Thumbscrews must not press directly on glass. This piece sits between them and a gel's glass stack, inside a C-shaped clamp. Datum: side edge of the glass, outer face, mid-height.

- Six M6 screws push toward the glass, 5 mm in from its edge and 28 mm apart, with 330 N each.
- The clamp is 160 mm high. Its back touches the glass edge. Its front jaw is 6 mm thick and begins 8.5 mm above the glass, or 9.25 mm with the thinnest stack; the corner between them has a 1.5 mm radius.
- The jaw has two 5 mm holes, 5 mm in and 56 mm above and below the middle. They open to 6.5 mm, 3 mm deep, from outside.
- The piece must stay in the clamp when the glass is out, and let glass slide in from the open side.
- The gel begins 20 mm in.
- Buffer, 4 to 45 °C. 3,000 a year.

Rigid PVC stands the buffer, is softer than glass and can be headed with a hot tool, which matters because the piece has to become captive after it is in the clamp. It is injection moulded with two straight pins. These pass through the jaw's 5 mm holes and are then formed into 6 mm heads.

The pins are 4.5 mm thick and 9 mm long under the head. With the thinnest stack the heads still stand 0.75 mm clear of their seats, so the screws' force goes to the glass and not into the pins.

The bar is 158 mm long, just inside the clamp's ends, and 16 mm wide, which keeps it off the gel. At 4 mm thick it spreads each screw over about 28 x 13 mm, or 0.9 MPa on average. Its outer edges are rounded 1.5 mm to clear the corner of the groove. A ramp, 2.5 mm long and 1.5 mm high, lets the incoming glass lift a slack bar.

The part in CadQuery (millimetres):

```python
"""Pressure bar. The pins are headed with a hot tool once the bar is in its clamp, which makes it captive."""

from math import radians, tan
import cadquery as cq

DRAFT = 0.5
SLOPE = tan(radians(DRAFT))
ROOT_R = 1.5
SCREW_PITCH = 28
SCREW_X = -5
BAR_L, BAR_W, BAR_T, BAR_PLAY = 158, 16, 4, 0.3
BAR_LEAD_L, BAR_LEAD_H = 2.5, 1.5  # the glass lifts the bar by this ramp
PIN_D = 4.5
PIN_L = 9
PIN_PITCH = 4 * SCREW_PITCH
HEAD_D = 6
HEAD_H = 1.2


def bar_blank(pin_l):
    """Lies on the glass at z = 0; its two pins slide in the clamp's front jaw."""
    bar = (
        cq.Workplane("XY", origin=(-BAR_PLAY - BAR_W / 2, 0, 0))
        .box(BAR_W, BAR_L, BAR_T, centered=(True, True, False))
        .edges("|Z")
        .fillet(2)
        .faces(">Z")
        .edges()
        .fillet(ROOT_R)
    )
    lead = (
        cq.Workplane("XZ", origin=(-BAR_PLAY - BAR_W, 0, 0))
        .polyline([(0, 0), (BAR_LEAD_L, 0), (0, BAR_LEAD_H)])
        .close()
        .extrude(BAR_L, both=True)
    )
    pin = (
        cq.Workplane("XZ", origin=(SCREW_X, PIN_PITCH / 2, BAR_T))
        .polyline([(0, 0), (PIN_D / 2, 0), (PIN_D / 2 - pin_l * SLOPE, pin_l), (0, pin_l)])
        .close()
        .revolve(360, (0, 0), (0, 1))
    )
    return bar.cut(lead).union(pin).union(pin.mirror("XZ"))


heads = (
    cq.Workplane("XY", origin=(SCREW_X, 0, BAR_T + PIN_L))
    .rarray(1, PIN_PITCH, 1, 2)
    .circle(HEAD_D / 2)
    .extrude(HEAD_H)
    .faces(">Z")
    .edges()
    .fillet(HEAD_H / 2)
)

result = bar_blank(PIN_L).union(heads)
```
